Background: a cart's drive wheel must turn at 20 rpm from a gearmotor that gives 60 rpm. A 25-tooth sprocket on the motor drives it through ANSI 25 chain, which has 6.35 mm pitch, 3.3 mm bushes and 3.18 mm between the plates.

The wheel's sprocket must
- give that reduction;
- centre on a 29.96 mm pilot that stands 4 mm out from a flat 56 mm flange;
- take four M5 screws on a 45 mm circle;
- pass 8 N m at peak;
- stay clear of the floor, 108 mm below the axle;
- run dry and unguarded indoors;
- be replaceable by a small workshop that builds one cart a year.

60 to 20 rpm is 3:1, so 25 teeth on the motor call for 75 here. The pitch diameter is 151.6 mm and the tips reach 155.3 mm, which leaves about 30 mm above the floor.

It is one flat disc, with teeth and holes cut from sheet in the same operation. A spare needs only the same cutting file. The sheet is 2.66 mm thick, which leaves 0.5 mm of side play between the chain's plates.

At 8 N m the chain pulls with 8 / 0.0758 = 106 N. Even on a single tooth that is 106 / (3.3 x 2.66) = 12 MPa of bearing pressure. I choose 7075-T6, a hard aluminium, for wear, at about a third of steel's weight, and anodise it black.

Each tooth gap has a 1.7 mm seat radius for the 3.3 mm bush. The bore is 30.2 mm, and the four screw holes are 5.5 mm.

The part in CadQuery (millimetres):

```python
"""Wheel sprocket."""

import math
import cadquery as cq

SPROCKET_T = 2.66
CLEAR = {2: 2.4, 3: 3.4, 4: 4.5, 5: 5.5, 6: 6.6, 8: 9}  # ISO 273 medium
CHAIN_PITCH = 6.35
BUSH_D = 3.3
BIG_TEETH = 75
PILOT_D = 30
BOLT_CIRCLE = 45
SEAT_R, SEAT_ANGLE, FLANK_FACTOR = BUSH_D / 2 + 0.05, 132, 0.12  # the tooth gap of ISO 606


def pitch_radius(teeth):
    return CHAIN_PITCH / 2 / math.sin(math.pi / teeth)


def polar(radius, angle):
    a = math.radians(angle)
    return cq.Vector(radius * math.cos(a), radius * math.sin(a), 0)


def toothed(teeth):
    """The outline of a sprocket for ANSI 25 chain, with a gap on +x."""
    pitch, r = 360 / teeth, pitch_radius(teeth)
    tip_r, flank_r = CHAIN_PITCH * (0.6 + 1 / math.tan(math.pi / teeth)) / 2, FLANK_FACTOR * BUSH_D * (teeth + 2)
    bush, outward = polar(r, 0), polar(1, 180 - (SEAT_ANGLE - 90 / teeth) / 2)
    seat_end, flank_centre = bush + outward * SEAT_R, bush + outward * (SEAT_R + flank_r)
    reach = flank_centre.Length
    tip = polar(tip_r, math.degrees(math.atan2(flank_centre.y, flank_centre.x) - math.acos((reach**2 + tip_r**2 - flank_r**2) / (2 * reach * tip_r))))
    flank_mid = flank_centre + ((seat_end + tip) * 0.5 - flank_centre).normalized() * flank_r
    seat_mid = polar(r - SEAT_R, 0)

    def across(p):
        return cq.Vector(p.x, -p.y, 0)

    def turn(p, k):
        return polar(p.Length, math.degrees(math.atan2(p.y, p.x)) + k * pitch)

    start = across(tip)
    wheel = cq.Workplane("XY").moveTo(start.x, start.y)
    for k in range(teeth):
        if k > 0:
            start = turn(across(tip), k)
            wheel = wheel.lineTo(start.x, start.y)
        wheel = (
            wheel.threePointArc(turn(across(flank_mid), k), turn(across(seat_end), k))
            .threePointArc(turn(seat_mid, k), turn(seat_end, k))
            .threePointArc(turn(flank_mid, k), turn(tip, k))
        )
    return wheel.close()


BOLT_PLACES = [polar(BOLT_CIRCLE / 2, 45 + 90 * k) for k in range(4)]

result = (
    toothed(BIG_TEETH)
    .extrude(SPROCKET_T)
    .faces(">Z")
    .workplane(origin=(0, 0, 0))
    .hole(PILOT_D + 0.2)
    .pushPoints(BOLT_PLACES)
    .hole(CLEAR[5])
)
```
